- Base of each end carriage of a solar-panel cleaning robot; carries wheels, drive and beam. Datum: middle of lower edge, inner face; x along row, y up, mm.
- Corner blocks, 64 wide, reach y=75 at x=±135; M6 ±40 beside, y=12, 65.
- Handle: M6, x=±20, ±56, y=12. Beam angles: M6, x=±72, y=138, 158.
- Beam spigot: M6 screws (±31, 138/158), 5 mm dowels (±31, 148).
- Motor: nose 36 at y=202.4, sliding 8.5 up; seal 62; M5 (±51, 192.4/223.4).
- Brush bearing 32x9, y=55, 2 proud inside; cap M4 on 45 circle.
- Stud 10, y=113.5. Idler pilots 12, (±45, 68.2), sliding 8 down.
- Chain shoe: M5 (±38, 11.3). Cover posts: M5 screws (±46, 244.4), (±187, 47), (±97, 148).
- M12 sockets (±13, 148); M12 sensors (±188.5, 14), 25° down, 15° outward.
- Inner face: M4x8 button screws (±190, 70/87), (±106, 122); slots 29x5, 2 deep, (±94, 122).
- Chain pull 1,050 N. Sand, rain. 600 yearly.

Both gear centres, 58.5 mm apart, lie in this plate, so one piece of 6061-T6, milled from 15 mm plate, holds them without adjustment. Seats, slots and outline are cut from the inner face in one set-up.

A pocket in the outer face leaves a floor of 8 mm and saves mass. It stops short of the brush bearing: the seat there is 7 mm deep, and an 8 mm floor would leave only 1 mm behind the outer ring. At full thickness the shoulder is 8 mm.

The outline is a sill 400 mm wide and 100 mm high for the wheels, with a tower narrowing to 160 mm at the motor, 255 mm up. Notches take the corner blocks, with round reliefs where a cutter cannot make a sharp corner.

Motor nose and idler pilots run in slots, so both chains can be tightened. A recess 2 mm deep squeezes the motor's sponge seal. Six blind M4 threads and two shallow slots complete the inner face.

The model, in FreeCAD:

```python
"""End plate."""

import FreeCAD as App
import Part
from FreeCAD import Vector
from math import cos, radians, sin, tan

BEAM_W = 80
BEAM_UP = 148  # beam's middle over the plate's lower edge
PLATE_W, PLATE_H, PLATE_T = 400, 255, 15
SHOULDER_H, WAIST_W, TOP_W = 100, 256, 160
TOP_R, WAIST_R, EDGE_R = 18, 22, 5
FLOOR_T, POCKET_R = 8, 10  # pocket in the plate's outer face
POCKET = [(-88, 24), (-24, 24), (-24, 86), (24, 86), (24, 24), (88, 24), (88, 130), (66, 232), (-66, 232), (-88, 130)]
SPIGOT_HOLES = [(a * 31, b * 10) for a in (-1, 1) for b in (-1, 1)]
SPIGOT_PINS = [(-31, 0), (31, 0)]
SPIGOT_PIN_D = 5
BULKHEAD_X = 13
PLATE_SLOT_X, PLATE_SLOT_UP, PLATE_SLOT_W, PLATE_SLOT_DEPTH = (82, 106), 122, 5, 2  # under each angle, with a screw at its outer end
SMALL_SCREWS = [(e * x, y) for e in (-1, 1) for x, y in ((190, 70), (190, 87), (PLATE_SLOT_X[1], PLATE_SLOT_UP))]
SMALL_THREAD = 9.5  # blind
CHEEK_T = 6
ANGLE_X = BEAM_W / 2 + CHEEK_T
ANGLE_HOLES = [(26, -10), (26, 10)]
COVER_FROM = PLATE_T + 2
COVER_WALL = 2.3  # the least that forming leaves of a sheet of 4
COVER_DRAFT = 3  # the sides lean in so that they leave the tool
COVER_SLOPE = tan(radians(COVER_DRAFT))
POST = 12
WALL_POST_L = 45
POST_IN = round(COVER_WALL + (PLATE_T + WALL_POST_L - COVER_FROM) * COVER_SLOPE + POST / 2 + 0.05, 1)
TOP_POSTS = [(a * 46, PLATE_H - POST_IN) for a in (-1, 1)]
SIDE_POSTS = [(a * 187, 47) for a in (-1, 1)]
FACE_POSTS = [(a * 97, BEAM_UP) for a in (-1, 1)]
WHEEL_X = 135
AXLE_UP = 45
BLOCK_W = 64
BLOCK_TOP = 30
EAR_HOLES = [(a * 40, b) for a in (-1, 1) for b in (-33, 20)]
BEARINGS = {"6003": (17, 35, 10, 22.8, 23.4), "6002": (15, 32, 9, 20.4, 21), "6001": (12, 28, 8, 17.1, 17.7),
            "6901": (12, 24, 6, 15.8, 16.4), "6900": (10, 22, 6, 13.8, 14.4)}
GEAR_M = 1.5
PINION_Z = 20
GEAR_Z = 58
BRUSH_UP = 55
MOTOR_UP = BRUSH_UP + 147.4  # 46 links
COUNTER_UP = BRUSH_UP + GEAR_M * (PINION_Z + GEAR_Z) / 2
IDLERS, IDLER_SLOT, IDLER_PILOT = [(e * 45, 68.2) for e in (-1, 1)], 9, 12
IDLER_SLOTS = [(x, y + 1 - IDLER_SLOT / 2) for x, y in IDLERS]
SHOE_HOLES = [(-38, 11.3), (38, 11.3)]
STUD_D = 10
MOTOR_PILOT = 36
FLANGE_SLOT = 9  # the motor slides 8.5 up on its screws, and takes up 17 mm of the brush chain
MOTOR_SLOT_UP = FLANGE_SLOT / 2 - 0.5
MOTOR_SEAL_D = 62
MOTOR_RECESS = 2
FLANGE_HOLES = [(a * 51, b) for a in (-1, 1) for b in (-10, 21)]
BRUSH_BEARING = -2  # stands out of the plate and centres the cap
CAP_PCD = 45
CAP_HOLES = [(CAP_PCD / 2 * cos(a), CAP_PCD / 2 * sin(a)) for a in map(radians, (45, 135, 225, 315))]
RANGE_AT, RANGE_DOWN, RANGE_TOE = (188.5, 14), 25, 15
RANGE_D = 12
RANGE_NOSE = 4
RANGE_L = 26
SWITCH_D = 12.2
FOOT_HOLES = [(a, 12) for a in (-56, -20, 20, 56)]
CORE = {3: 2.5, 4: 3.3, 5: 4.2, 6: 5.0, 8: 6.75}  # tap drills
CLEAR = {3: 3.4, 4: 4.5, 5: 5.5, 6: 6.6}


def rounded(points, radii):
    """A flat outline with a radius at each corner."""
    points = [Vector(x, y, 0) for x, y in points]
    corners = []
    for i, (p, r) in enumerate(zip(points, radii)):
        u = (points[i - 1] - p).normalize()
        v = (points[(i + 1) % len(points)] - p).normalize()
        half = u.getAngle(v) / 2
        tangent = r / tan(half)
        middle = (u + v).normalize() * (r / sin(half) - r)
        corners.append((p + u * tangent, p + middle, p + v * tangent))
    edges = []
    for i, corner in enumerate(corners):
        edges.append(Part.Arc(*corner).toShape())
        edges.append(Part.LineSegment(corner[2], corners[(i + 1) % len(corners)][0]).toShape())
    return Part.Face(Part.Wire(edges))


def slot(x, y, length, width, depth, angle=0):
    """A slot from the plate's inner face; length is between the centres of its ends."""
    h, r = length / 2, width / 2
    edges = [Part.LineSegment(Vector(-h, -r, 0), Vector(h, -r, 0)),
             Part.Arc(Vector(h, -r, 0), Vector(h + r, 0, 0), Vector(h, r, 0)),
             Part.LineSegment(Vector(h, r, 0), Vector(-h, r, 0)),
             Part.Arc(Vector(-h, r, 0), Vector(-h - r, 0, 0), Vector(-h, -r, 0))]
    shape = Part.Face(Part.Wire([e.toShape() for e in edges])).extrude(Vector(0, 0, depth))
    shape.rotate(Vector(0, 0, 0), Vector(0, 0, 1), angle)
    shape.translate(Vector(x, y, 0))
    return shape


def tapped(points, d, depth):
    """Blind threads, drilled three pitches deeper."""
    return drilled(points, d, depth) + drilled(points, CORE[d], depth + 3 * (d - CORE[d]))


def drilled(points, d, depth=PLATE_T):
    return [Part.makeCylinder(d / 2, depth, Vector(x, y, 0)) for x, y in points]


def plate_outline():
    """The carriage's outline: a wide sill with two shoulders, and a tower for the motor."""
    side = [(PLATE_W / 2, 0), (PLATE_W / 2, SHOULDER_H), (WAIST_W / 2, SHOULDER_H), (TOP_W / 2, PLATE_H)]
    radii = [EDGE_R, EDGE_R, WAIST_R, TOP_R]
    return rounded(side + [(-x, y) for x, y in side[::-1]], radii + radii[::-1])


def block_notches(more):
    w, h = BLOCK_W + 2 * more, AXLE_UP + BLOCK_TOP + more
    notches = [Part.makeBox(w, 2 * h, PLATE_T, Vector(x - w / 2, -h, 0)) for x in (-WHEEL_X, WHEEL_X)]
    corners = [(a * WHEEL_X + b * (BLOCK_W / 2 - 2.5), AXLE_UP + BLOCK_TOP - 2.5) for a in (-1, 1) for b in (-1, 1)]
    return notches + drilled(corners, 2 * (4.25 + more))  # room for the cutter at the block's corners


def plate_pocket():
    return rounded(POCKET, [POCKET_R] * len(POCKET))


PLATE_M6 = [(e * WHEEL_X + x, AXLE_UP + y) for e in (-1, 1) for x, y in EAR_HOLES] + FOOT_HOLES + \
           [(e * (ANGLE_X + x), BEAM_UP + y) for e in (-1, 1) for x, y in ANGLE_HOLES]
FLANGE_SCREWS = [(x, MOTOR_UP + y) for x, y in FLANGE_HOLES]
PLATE_M5 = FLANGE_SCREWS + SHOE_HOLES
PLATE_M4 = [(x, BRUSH_UP + y) for x, y in CAP_HOLES]
PLATE_POSTS = TOP_POSTS + SIDE_POSTS + FACE_POSTS
PLATE_SPIGOT = [(x, BEAM_UP + y) for x, y in SPIGOT_HOLES]
PLATE_PINS = [(x, BEAM_UP + y) for x, y in SPIGOT_PINS]
BULKHEADS = [(e * BULKHEAD_X, BEAM_UP) for e in (-1, 1)]
BRUSH_LIP_D, MOTOR_HOLE_D, BRUSH_SEAT_TO = 26, MOTOR_PILOT + 1, BRUSH_BEARING + BEARINGS["6002"][2]


def range_hole(e):
    """A range sensor's bore: its axis meets the plate's inner face at RANGE_AT and runs back into the case."""
    turn = App.Rotation(Vector(0, 1, 0), -e * RANGE_TOE) * App.Rotation(Vector(1, 0, 0), -RANGE_DOWN)
    back = turn.multVec(Vector(0, 0, 1))
    at = Vector(e * RANGE_AT[0], RANGE_AT[1], 0)
    return Part.makeCylinder(RANGE_D / 2, RANGE_L + RANGE_NOSE, at - back * RANGE_NOSE, back)


plate = plate_outline().extrude(Vector(0, 0, PLATE_T))
for notch in block_notches(0.25):
    plate = plate.cut(notch)
pocket = plate_pocket().extrude(Vector(0, 0, PLATE_T))
pocket.translate(Vector(0, 0, FLOOR_T))
plate = plate.cut(pocket)

slots = [slot(x, y, IDLER_SLOT, IDLER_PILOT + 0.2, PLATE_T, 90) for x, y in IDLER_SLOTS]
slots.append(slot(0, MOTOR_UP + MOTOR_SLOT_UP, FLANGE_SLOT, MOTOR_HOLE_D, PLATE_T, 90))
slots.append(slot(0, MOTOR_UP + MOTOR_SLOT_UP, FLANGE_SLOT, MOTOR_SEAL_D + 1, MOTOR_RECESS, 90))
slots += [slot(e * sum(PLATE_SLOT_X) / 2, PLATE_SLOT_UP, PLATE_SLOT_X[1] - PLATE_SLOT_X[0], PLATE_SLOT_W, PLATE_SLOT_DEPTH)
          for e in (-1, 1)]
for s in slots:
    plate = plate.cut(s)

holes = []
for points, d in ((PLATE_M6, 6), (PLATE_M5, 5), (PLATE_M4, 4), (PLATE_POSTS, CLEAR[5]), (PLATE_SPIGOT, CLEAR[6]),
                  ([(0, COUNTER_UP)], STUD_D), (PLATE_PINS, SPIGOT_PIN_D), (BULKHEADS, SWITCH_D)):
    holes += drilled(points, d)
holes += tapped(SMALL_SCREWS, 4, SMALL_THREAD)
holes += [range_hole(e) for e in (-1, 1)]

brush_seat_r = BEARINGS["6002"][1] / 2
holes.append(Part.makeCone(brush_seat_r + 0.5, brush_seat_r, 0.5, Vector(0, BRUSH_UP, 0)))
holes += drilled([(0, BRUSH_UP)], 2 * brush_seat_r, BRUSH_SEAT_TO)
holes += drilled([(0, BRUSH_UP)], BRUSH_LIP_D)
for hole in holes:
    plate = plate.cut(hole)

result = plate.removeSplitter()
Part.show(result)
```
